The axes of a handling robot pull themselves along fixed toothed belts. Each belt end lies with its teeth in a grooved block, and this piece keeps it there.

- The grooved face is 50 mm long and 28 mm wide. The belt is HTD 5M, 20 or 25 mm wide, and its flat back stands 1.74 mm above the block.
- The block has two M5 threads on its centreline, 12.5 and 37.5 mm from one end. The belt is punched to match.
- The belt pulls with up to 1.5 kN. The grooves take that, but up to half of it may act as lift on the teeth.
- Stay within the outline of the block.
- Belts are replaced in service, so it must come off and go back on.
- 2400 a year, in a dry hall.

This is a pressure plate: the teeth carry the pull, and it only stops them climbing out. I make it 50 × 28 mm, to cover the whole grooved length, with 2 mm corner radii and two 5.5 mm holes for M5 screws.

Thickness comes from the lift. Half of 1.5 kN over 50 mm is 15 N/mm, and the plate overhangs each screw by 12.5 mm, so the moment at a hole is 1.2 N m. With 4 mm of steel and the hole taken out, the section modulus is 60 mm³ and the stress 20 MPa. That also keeps the plate flat under the screw heads, so the belt is pressed evenly.

S235 sheet cut by laser needs no machining at all. The blanks are tumbled, so that no burr cuts into the belt's back, and blackened.

The part in OpenSCAD (millimetres):

```openscad
// Grip plate.

$fn = 96;

BELT_BACK = 1.17;
BELT_LAND = 0.57;
BELT_T = BELT_BACK + BELT_LAND;
GRIP_L = 50;
GRIP_W = 28;
GRIP_PLATE_T = 4;
GRIP_HOLES = [12.5, 37.5];
CLEAR = 5.5;
CORNER_R = 2;
eps = 0.01;

module rect(u0, u1, v0, v1, radius) {
    translate([u0 + radius, v0 + radius])
        offset(r = radius)
            square([u1 - u0 - 2 * radius, v1 - v0 - 2 * radius]);
}

difference() {
    translate([0, 0, BELT_T])
        linear_extrude(GRIP_PLATE_T)
            rect(0, GRIP_L, -GRIP_W / 2, GRIP_W / 2, CORNER_R);

    for (x = GRIP_HOLES)
        translate([x, 0, BELT_T - eps])
            cylinder(d = CLEAR, h = GRIP_PLATE_T + 2 * eps);
}
```
